- Removable cover over the RF match at the front of an etch module. One technician pulls it off forwards before each service.
- Datum: chamber axis on the floor; x to the right, y forwards.
- The match fills x -400 to 200 and heights 880 to 1170, and reaches y 520. A supply box on it, x -345 to -160, reaches y 666.
- In that box's front are two M5 threads, at x -327 and -170, height 1230. A safety switch at x -355, height 1000, must be pressed at y 666 while the cover is on.
- A tuner, x -405 to -240 and y 330 to 520, rises to 1500.
- A hood with fans and two handles are welded on the cover's top, at 1245, and come off with it. Hoses reach the match from below.
- The cover carries an emergency button (22 mm) and an 80 mm fan of 64 m³/h.
- 360 a year.

Since one person takes it off at every service, the cover is 1.9 mm aluminium sheet. It weighs about 3.4 kg; steel would make that nearly 10. With the hood, fans, handles and button, the technician lifts about 6.3 kg.

Four walls are folded from one strip, open at the back and underneath, so the hoses stay connected. The front stands at 668 only as far to the right as the supply box reaches. From there a slanted wall runs back to 532 on the right. The top folds from the straight front and is welded to the other walls.

A notch in the top, 173 wide and open to the rear, lets the cover slide forwards past the tuner, with 5 mm of room on the right and 3 mm on the left. With its left edge at x -405 it would lie flush with the tuner, and the cover would rub or jam; so that edge is at x -408. The hood's left wall stands on it and has to pass the tuner too, so the hood's designer is asked to move that wall 3 mm to the left, its outside to x -410. Two screws hold the cover, both in the front where they can be reached. The same wall presses the safety switch, so RF power drops once the cover moves.

The left wall has 410 square holes of 9 mm, too small for a finger. Together they open 332 cm², so even all of the fan's 64 m³/h would pass at only 0.5 m/s; part of it takes the open back and underside instead. The fan's guard is cut in the right wall, across the match from them.

The model, in CadQuery:

```python
"""Bias cover. The origin is the brief's, but here y points to the rear, so the front lies at y -668."""

import cadquery as cq


def series(first, pitch, count):
    return [first + pitch * k for k in range(count)]


SHEET, ALLOY_BEND = 1.9, 2  # covers and cabinets, and their inside radius in aluminium or stainless
FOLD, CORNER_GAP = SHEET + ALLOY_BEND, 0.5  # the room left for a fold, and at a corner that is welded after folding
CLEAR = {4: 4.5, 5: 5.5, 6: 6.6, 8: 9, 10: 11, 12: 13.5, 16: 17.5, 24: 26}
FAN_HOLES = {120: 105, 80: 71.5}
STOP_HOLE = 22.3
HOUSING_TOP = 1520
HOOD_PLAN, HOOD_Z = [(-410, -328), (-410, -600), (-48, -600), (276, -530), (276, -328)], (1245, HOUSING_TOP - SHEET - CORNER_GAP)
BIAS_PLAN, BIAS_Z = [(-445, -298), (-445, -668), (-155, -668), (303, -532), (303, -328)], (860, HOOD_Z[0] - SHEET - CORNER_GAP)
BIAS_FRONT = BIAS_PLAN[1][1]
BIAS_COVER_SCREWS = [(-327, 1230), (-170, 1230)]
BIAS_FAN = (BIAS_PLAN[3][0] - SHEET, -445, 985)
BIAS_SLANT_RIVETS, BIAS_RIVETS = (290, 395, 460), [(-430, 872), (-170, 872)]
STOP_BUTTON = (-392, 1198)
MESH_PITCH = 12.5
MESH_HOLE = 9
MESH_Y, MESH_Z, MESH_DIAGONALS = series(-347, -MESH_PITCH, 20), series(930, MESH_PITCH, 21), 36  # the upper front corner is left blank
TUNER_RIGHT = -240  # the tuner's right side
TUNER_NOTCH = (TUNER_RIGHT + 5, -565)

(left, back), (right, right_back) = BIAS_PLAN[0], BIAS_PLAN[4]
crease = BIAS_PLAN[2]
top = HOOD_Z[0]
height = BIAS_Z[1] - BIAS_Z[0]

# The folded walls, open at the back; the right one ends short of the left one
walls = (
    cq.Workplane("XY", origin=(0, 0, BIAS_Z[0]))
    .polyline([*BIAS_PLAN[:4], (right, back)])
    .close()
    .extrude(height)
    .edges("|Z and (not >Y)")
    .fillet(FOLD)
    .faces("|Z or >Y")
    .shell(-SHEET)
)
walls = walls.cut(
    cq.Workplane("XY", origin=(right - FOLD, right_back, BIAS_Z[0]))
    .box(FOLD, back - right_back, height, centered=False)
)

# A cover's top folds from its front wall, with a relief at both sides, and is welded to the others
relief = cq.Workplane("XY", origin=(left + FOLD, BIAS_FRONT, top - FOLD - 1)).box(
    crease[0] - left - 2 * FOLD + 2, SHEET, FOLD + 1, centered=False
)
flange = (
    cq.Workplane("YZ", origin=(left + FOLD + 2, 0, 0))
    .moveTo(BIAS_FRONT, top - 10)
    .vLineTo(top - FOLD)
    .tangentArcPoint((FOLD, FOLD))
    .hLineTo(BIAS_FRONT + 20)
    .vLineTo(top - SHEET)
    .hLineTo(BIAS_FRONT + FOLD)
    .tangentArcPoint((-ALLOY_BEND, -ALLOY_BEND))
    .vLineTo(top - 10)
    .close()
    .extrude(crease[0] - left - 2 * FOLD - 2)
)

notch = HOOD_PLAN[0][0] + SHEET  # flush with the hood's inside, and 3 clear of the tuner's left side
lid = (
    cq.Workplane("XY", origin=(0, 0, top - SHEET))
    .polyline([*BIAS_PLAN, (TUNER_NOTCH[0], right_back), TUNER_NOTCH, (notch, TUNER_NOTCH[1]), (notch, back)])
    .close()
    .extrude(SHEET)
    .edges("|Z and <X")
    .fillet(FOLD)
    .edges(cq.selectors.NearestToPointSelector((*BIAS_PLAN[3], top)))
    .fillet(FOLD)
    .edges(cq.selectors.NearestToPointSelector((*TUNER_NOTCH, top)))
    .fillet(5)
)
lid = lid.cut(
    cq.Workplane("XY", origin=(left, BIAS_FRONT, top - SHEET))
    .box(right - left, FOLD + 2, SHEET, centered=False)
)
cover = walls.cut(relief).union(flange).union(lid)

# Fan guard: ring slots crossed by two bars, and the fan's rivet holes
fan = cq.Workplane("YZ", origin=BIAS_FAN)
for d in range(80 - 4, 30, -16):
    slots = fan.circle(d / 2).circle(d / 2 - 6).extrude(SHEET)
    for angle in (45, 135):
        slots = slots.cut(fan.transformed(rotate=(0, 0, angle)).box(160, 3, 4 * SHEET))
    cover = cover.cut(slots)
cover = cover.cut(
    fan.rect(FAN_HOLES[80], FAN_HOLES[80], forConstruction=True).vertices().circle(5 / 2).extrude(SHEET)
)

# Holes in the front wall; the rivets themselves aren't drawn
for spots, d in ((BIAS_COVER_SCREWS, CLEAR[5]), ([STOP_BUTTON], STOP_HOLE), (BIAS_RIVETS, 5)):
    cover = cover.cut(
        cq.Workplane("XZ", origin=(0, BIAS_FRONT, 0)).pushPoints(spots).circle(d / 2).extrude(-SHEET)
    )

# Rivet holes in the slanted wall
slant = cq.Vector(*BIAS_PLAN[3]) - cq.Vector(*crease)
slant_wall = cq.Plane(
    origin=(*crease, BIAS_COVER_SCREWS[0][1]), xDir=(slant.x, slant.y, 0), normal=(slant.y, -slant.x, 0)
)
cover = cover.cut(
    cq.Workplane(slant_wall)
    .pushPoints([(u, 0) for u in BIAS_SLANT_RIVETS])
    .circle(5 / 2)
    .extrude(2 * SHEET, both=True)
)

# Mesh in the left wall
mesh = [(y, z) for i, y in enumerate(MESH_Y) for j, z in enumerate(MESH_Z) if i + j < MESH_DIAGONALS]
cover = cover.cut(
    cq.Workplane("YZ", origin=(left, 0, 0)).pushPoints(mesh).rect(MESH_HOLE, MESH_HOLE).extrude(SHEET)
)

result = cover
```
